In the battery circuit of a DC power shelf, a contactor and a current shunt lie side by side, and 125 A must cross from one to the other. Their flat copper leads, 18 and 20 mm wide, have M6 bolt holes 33 mm apart and rest on the same level; the bolts go in from above and nothing can be held from below. An M4 insulator stands midway between the holes and carries the joint. An earthed wall lies 21 mm beyond the contactor's bolt and an earthed post 18 mm beyond the shunt's, with 58 V between them and this part. Air reaches 70 °C. 3,000 a year.

A straight flat bar is enough: 59 × 26 mm, 3 mm thick, copper, laser-cut, tumbled and tinned so that the joint faces stay low in resistance.

The bolts can't be countered from below, so each end has an 8.7 mm hole for an M6 clinch nut. These holes decide the width. Across one, (26 − 8.7) × 3 = 51.9 mm² is left, and 125 A makes 2.4 A/mm²; the plain bar runs at 1.6. A bar only as wide as the 18 mm lead would keep 27.9 mm² there and run at 4.5.

The bar reaches 13 mm past each bolt centre, which supports the leads' ends and leaves 8 mm to the wall and about 5 mm to the post. A 4.5 mm hole in the middle takes the insulator's screw.

The part in FreeCAD (millimetres):

```python
"""Link bar."""

import FreeCAD as App
import Part
from FreeCAD import Vector

CLEAR = {3: 3.4, 4: 4.5, 6: 6.6}  # clearance holes
NUT_HOLE = {4: 5.4, 6: 8.7}  # of clinch nuts
BAR_T = 3
BAR_W = 26
BOLT_Y = [164, 224]
SHUNT_X, CONTACTOR_X = 167, 200  # from the shelf's middle; BOLT_Y is from its front edge
LOW_POST = ((SHUNT_X + CONTACTOR_X) / 2, BOLT_Y[1])
JOINTS = [(x, BOLT_Y[1]) for x in (SHUNT_X, CONTACTOR_X)]

# A straight length of bar that reaches half its width past two points.
bar = Part.makeBox(
    CONTACTOR_X - SHUNT_X + BAR_W,
    BAR_W,
    BAR_T,
    Vector(SHUNT_X - BAR_W / 2, BOLT_Y[1] - BAR_W / 2, 0),
)
holes = [Part.makeCylinder(CLEAR[4] / 2, BAR_T, Vector(*LOW_POST, 0))]
holes += [Part.makeCylinder(NUT_HOLE[6] / 2, BAR_T, Vector(x, y, 0)) for x, y in JOINTS]
result = bar.cut(holes)
Part.show(result)
```
